The front of a robot's forearm holds a tilting wrist and its two motors. Along the forearm from the wrist's tilt axis, the neck's shoulder lies 350.3 mm back, with an 80 mm spigot 5.3 mm long that bears on its end, and four M6 threads at (±20, ±27) mm. A 4 mm pin in the spigot's end, 33.5 mm above the axis, clocks the joint. The harness comes through the neck's 54 mm bore to a tie mount on the bay's floor, held by an M4 screw from below, 298 mm behind the tilt axis. The wrist is 65 mm wide and tilts ±120°, and its nose is 63 mm thick. Its left side runs on a 62 mm reducer with eight M3 screws on 70 mm, its right on a 33 mm cartridge with four M3 on 40 mm. The motors are 40 mm square and 92 mm long, lie crosswise 225 and 139.5 mm behind the tilt axis, and drive belts on the outer sides. Each hangs on a plate with four M4 screws at (±16, ±35) mm about its shaft, the rear motor's on the left face and the front one's on the right. A belt cover on each side takes six M4 screws, 86, 182 and 278 mm behind the tilt axis and 38 mm above and below it. A 6 mm gauge pin through the right cheek, 33 mm above the tilt axis, finds the wrist's zero. The neck joint sees up to 150 N m. 300 a year.

One hollow casting joins neck, motor bay and wrist bearings, so both bearing bores can be milled true to each other. A356 in the T6 condition keeps the forearm light, and a sand mould with two cores suits 300 a year.

The outer faces are 88 mm apart. The motors are 92 mm long, so the bay is open on both sides; the windows also support the core. The bay's side walls are 9 mm thick and the cheeks 9.5 mm.

The wrist slot is 69 mm wide, 2 mm clear on each side. Its floor lies 72 mm behind the tilt axis, which leaves about 5 mm beside the nose at 120°.

The neck's screws sit inside the bay, out of a wrench's reach. Four M12 × 1.5 holes in the slot's floor let a long driver through and are plugged afterwards. The cartridge hole is 33.6 mm, so that the cartridge can centre itself before it is tightened.

CAD program (build123d, mm):

```python
"""Fork. x runs forward along the forearm, y to its left, z up; the wrist's tilt axis, J5, lies at x = 670, and the neck joint at x = 320."""

import math
from functools import cache
from typing import NamedTuple
from build123d import *

def ring(pcd, count, start=0.0, at=(0, 0)):
    """Points on a bolt circle."""
    turns = [math.radians(start + 360 * k / count) for k in range(count)]
    return tuple((at[0] + pcd / 2 * math.cos(a), at[1] + pcd / 2 * math.sin(a)) for a in turns)


def grid(xs, ys):
    return tuple((x, y) for x in xs for y in ys)


FOREARM_L = 670
PITCH = {3: 0.5, 4: 0.7, 5: 0.8, 6: 1, 8: 1.25, 10: 1.5, 12: 1.75, 16: 2}
CLEARANCE = {3: 3.4, 4: 4.5, 5: 5.5, 6: 6.6, 8: 9, 10: 11, 16: 18}
STOCK = 3  # machining allowance on castings
LEAD_IN = 0.5
RAMP = 1 / math.tan(math.radians(20))  # length to height of the lead-in for a radial O-ring or a seal's lip
DOWEL = (6, 12)
SMALL_DOWEL = (4, 10)
ZERO_PIN_D = 6
MOTOR_RING_GROOVE = 1.15
FACE_GROOVE_W = 2.4
FORK_X = 320
NECK_BORE = 54
NECK_SPIGOT = 80
NECK_SPIGOT_L = 5
NECK_SCREWS = grid((-20, 20), (-27, 27))
NECK_PIN = (0, 33.5)
BACK_FACE_D, BACK_FACE_X, ACCESS_THREAD = 50, 336, (12, 1.5)
FORK_OUTLINE = ((FORK_X - STOCK, 46), (450, 49), (570, 48), (FOREARM_L, 45))  # x, half height
FORK_Y, FORK_CROWN, SLOT_X, SLOT_Y = 44, 3.5, 598, 34.5
BAY_X, BAY_Y, BAY_Z, BAY_WINDOW_Z = (338, 588), 35, 42, 30
COVER_SCREWS = grid((392, 488, 584), (-38, 38))
PULLEY_TEETH = 36
BELT_PITCH = 3
BELT_LENGTH = {"J5": 558, "J6": 387}
BELT_SPAN = {axis: (length - PULLEY_TEETH * BELT_PITCH) / 2 for axis, length in BELT_LENGTH.items()}
MOTOR_PLATE_SCREWS = grid((-16, 16), (-35, 35))
FORK_MOUNT_X, FORK_MOUNT_SEAT = 372, 48
FLAT_UNIT_D = 62
J5_ZERO_PIN = (0, 33)
J5_FLANGE_HOLES = ring(70, 8, 22.5)
CARTRIDGE_D = 33
CARTRIDGE_SCREWS = ring(40, 4, 45)
CARTRIDGE_FLOAT = 0.6  # in the fork's cheek: the wrist's bearing centres the cartridge before its screws are tightened


def seen_from(side, level, at=(0, 0, 0)):
    """The plane of a face that looks to that side, at that coordinate."""
    normal, x_dir = {"top": ((0, 0, 1), (1, 0, 0)), "bottom": ((0, 0, -1), (1, 0, 0)), "left": ((0, 1, 0), (1, 0, 0)),
                     "right": ((0, -1, 0), (1, 0, 0)), "front": ((1, 0, 0), (0, 1, 0)), "back": ((-1, 0, 0), (0, -1, 0))}[side]
    return Plane([level if n else a for n, a in zip(normal, at)], x_dir, normal)


def shifted(points, by):
    return tuple((x + by[0], y + by[1]) for x, y in points)


class Flat(NamedTuple):
    """A faced plane: nothing stays above it."""
    name: str
    top: float = 0


class Seat(NamedTuple):
    """A round pocket, bore or spot face. over: how far above top it is cleared; rough: the hole that is there before; fit: bored, with a lead-in; ramp: how far a 20 degree lead-in for an O-ring opens it, a side."""
    name: str
    d: float
    depth: float
    top: float = 0
    over: float = 0
    rough: float = 0
    fit: bool = False
    at: tuple = ((0, 0),)
    ramp: float = 0


class Drilled(NamedTuple):
    name: str
    at: tuple
    d: float
    depth: float
    top: float = 0
    reamed: bool = False
    angle: float = 140


class Tapped(NamedTuple):
    """Threads, drilled three pitches deeper than they are cut."""
    name: str
    at: tuple
    d: float
    depth: float
    top: float = 0
    fine: float = 0

    @property
    def pitch(self):
        return self.fine or PITCH[self.d]


class Slot(NamedTuple):
    """A straight milled slot, round about its two end points."""
    name: str
    at: tuple
    w: float
    depth: float
    top: float = 0


class BackFace(NamedTuple):
    """Round faces on the far side of a wall, which a disc cutter reaches through the bore at the origin."""
    name: str
    at: tuple
    d: float
    depth: float
    top: float = 0


class Undercut(NamedTuple):
    """A groove in the bore at the origin, or a face behind it, round which a disc cutter runs."""
    name: str
    bore: float
    d: float
    depth: float
    top: float = 0
    at: tuple = ((0, 0),)


class FaceGroove(NamedTuple):
    """A ring groove for an O-ring; d: its middle."""
    name: str
    d: float
    w: float = FACE_GROOVE_W
    depth: float = MOTOR_RING_GROOVE
    top: float = 0
    at: tuple = ((0, 0),)


def turned(profile):
    """The solid of revolution about z of a closed (diameter, z) profile."""
    return Solid.revolve(Face(Wire.make_polygon([(d / 2, 0, z) for d, z in profile])), 360, Axis.Z)


def cutter(cut):
    """What one machining feature takes away, about z."""
    floor, point = cut.top - cut.depth, math.tan(math.radians(20)) / 2
    if isinstance(cut, Seat):
        high, mouth = cut.top + cut.over + 0.01, cut.d + 2 * (cut.ramp or LEAD_IN)
        rim = [(cut.d, cut.top - (RAMP * cut.ramp or LEAD_IN)), (mouth, cut.top), (mouth, high)] if cut.fit else [(cut.d, high)]
        return turned([(0, floor), (cut.d, floor), *rim, (0, high)])
    if isinstance(cut, FaceGroove):
        return turned([(cut.d - cut.w, floor), (cut.d + cut.w, floor), (cut.d + cut.w, cut.top + 1), (cut.d - cut.w, cut.top + 1)])
    if isinstance(cut, (BackFace, Undercut)):
        return Pos(0, 0, floor) * Solid.make_cylinder(cut.d / 2, cut.depth)
    if isinstance(cut, Drilled):
        return turned([(0, floor - cut.d / 2 / math.tan(math.radians(cut.angle / 2))), (cut.d, floor), (cut.d, cut.top + 1), (0, cut.top + 1)])
    core, end = round(cut.d - cut.pitch + 0.01, 1), floor - 3 * cut.pitch
    return turned([(0, end - point * core), (core, end), (core, floor), (cut.d, floor), (cut.d, cut.top + 1), (0, cut.top + 1)])


def machine(setups):
    """Cuts the features of each set-up, (plane, features), from the part that is being built."""
    for plane, cuts in setups.values():
        for cut in cuts:
            if isinstance(cut, Flat):
                add(plane * Pos(-1000, -1000, cut.top) * Solid.make_box(2000, 2000, 200), mode=Mode.SUBTRACT, clean=False)
            elif isinstance(cut, Slot):
                outline = Face(Wire([Edge.make_line(*cut.at)]).offset_2d(cut.w / 2))
                add(plane * Pos(0, 0, cut.top - cut.depth) * Solid.extrude(outline, (0, 0, cut.depth + 0.5)), mode=Mode.SUBTRACT, clean=False)
            else:
                tool = cutter(cut)
                add([plane * Pos(*spot) * Rot(0, 0, 17) * tool for spot in cut.at], mode=Mode.SUBTRACT, clean=False)


def block(xs, ys, zs, r=0.0, mode=Mode.ADD):
    """A box between those limits with edges of radius r, into the part that is being built."""
    box = Pos(xs[0], ys[0], zs[0]) * Solid.make_box(xs[1] - xs[0], ys[1] - ys[0], zs[1] - zs[0])
    add(box.fillet(r, box.edges()) if r else box, mode=mode)


LEFT, RIGHT = seen_from("left", 0), seen_from("right", 0)


def dowel_holes(at, dowel=DOWEL, **where):
    """Reamed holes that take half a dowel each"""
    return Drilled("dowels", tuple(at), dowel[0], dowel[1] / 2 + 1.5, reamed=True, **where)


def fork_outline(inset, z, back, corner, tail=1.0):
    """The fork seen from its side, set in by inset and lifted to z: square at x = back with round corners, round about J5."""
    flank = Edge.make_spline([(x, half - inset, z) for x, half in FORK_OUTLINE], [(1, 0.04, 0), (1, 0, 0)])
    x0, r, end = back + tail * inset, corner - inset, flank @ 1
    flank = flank.trim((x0 + r - FORK_OUTLINE[0][0]) / (FOREARM_L - FORK_OUTLINE[0][0]), 1)
    heel = Vector(x0, (flank @ 0).Y - r, z)
    upper = [Edge.make_tangent_arc(flank @ 0, -(flank % 0), heel), flank]
    low = lambda p: Vector(p.X, -p.Y, p.Z)
    return Wire([Edge.make_line(low(heel), heel), *upper, Edge.make_three_point_arc(end, (end.X + end.Y, 0, z), low(end)), *(e.mirror(Plane.XZ) for e in upper)])


@cache
def fork_outside():
    side = FORK_Y + STOCK
    half = Solid.make_loft([fork_outline(inset, y, FORK_X - STOCK, 8, 0.6) for y, inset in ((0, -FORK_CROWN), (side / 2, -0.68 * FORK_CROWN), (side, 0.3))])
    with BuildPart() as fork:
        add([LEFT * half, RIGHT * half])
    return fork.part


@cache
def fork_cores():
    """The motor bay with its two windows, and the slot for the wrist."""
    with BuildPart() as bay:
        block(BAY_X, (-BAY_Y, BAY_Y), (-BAY_Z, BAY_Z), 7)
        block((BAY_X[0] + 20, BAY_X[1] - 14), (-70, 70), (-BAY_WINDOW_Z, BAY_WINDOW_Z), 8)
    with BuildPart() as slot:
        block((SLOT_X, FOREARM_L + 80), (-SLOT_Y, SLOT_Y), (-80, 80), 5)
    return bay.part, slot.part


@cache
def fork_casting():
    return fork_outside() - fork_cores()


WRIST_CENTRE = (FOREARM_L, 0, 0)
FORK_CUTS = {
    "left": (seen_from("left", FORK_Y, WRIST_CENTRE), (
        Flat("left face"),
        Seat("reducer seat", FLAT_UNIT_D, FORK_Y - SLOT_Y + 2, fit=True),
        Tapped("cover and motor plate", (*shifted(COVER_SCREWS, (-FOREARM_L, 0)), *shifted(MOTOR_PLATE_SCREWS, (-BELT_SPAN["J5"], 0))), 4, 14),
        Tapped("reducer screws", J5_FLANGE_HOLES, 3, 11))),
    "right": (seen_from("right", -FORK_Y, WRIST_CENTRE), (
        Flat("right face"),
        Seat("cartridge hole", CARTRIDGE_D + CARTRIDGE_FLOAT, FORK_Y - SLOT_Y + 2),
        Drilled("zero pin", (J5_ZERO_PIN,), ZERO_PIN_D, FORK_Y - SLOT_Y + 2, reamed=True),
        Tapped("cover and motor plate", (*shifted(COVER_SCREWS, (-FOREARM_L, 0)), *shifted(MOTOR_PLATE_SCREWS, (-BELT_SPAN["J6"], 0))), 4, 14),
        Tapped("cartridge screws", CARTRIDGE_SCREWS, 3, 11))),
    "neck end": (seen_from("back", FORK_X), (
        Flat("neck face"),
        Seat("neck seat", NECK_SPIGOT, NECK_SPIGOT_L, fit=True),
        Seat("cable way", NECK_BORE, BAY_X[0] + 2 - FORK_X - NECK_SPIGOT_L, top=-NECK_SPIGOT_L),
        BackFace("screw faces", tuple((0.45 * x, 0.45 * y) for x, y in NECK_SCREWS), BACK_FACE_D, 6, top=FORK_X - BACK_FACE_X),
        dowel_holes([NECK_PIN], SMALL_DOWEL, top=-NECK_SPIGOT_L),
        Drilled("neck screws", NECK_SCREWS, CLEARANCE[6], BACK_FACE_X + 1 - FORK_X - NECK_SPIGOT_L, top=-NECK_SPIGOT_L))),
    # a long driver reaches the neck's screws through these
    "slot": (seen_from("front", SLOT_X), (Tapped("access holes", NECK_SCREWS, ACCESS_THREAD[0], SLOT_X - BAY_X[1] + 3, fine=ACCESS_THREAD[1]),)),
    "underside": (seen_from("bottom", -FORK_MOUNT_SEAT, (FORK_MOUNT_X, 0, 0)), (
        Seat("spot face", 9, 0, over=4),
        Drilled("tie mount", ((0, 0),), CLEARANCE[4], FORK_MOUNT_SEAT - BAY_Z + 1))),
}


@cache
def make_fork():
    with BuildPart() as fork:
        add(fork_casting())
        machine(FORK_CUTS)
    return fork.part


result = make_fork()
```
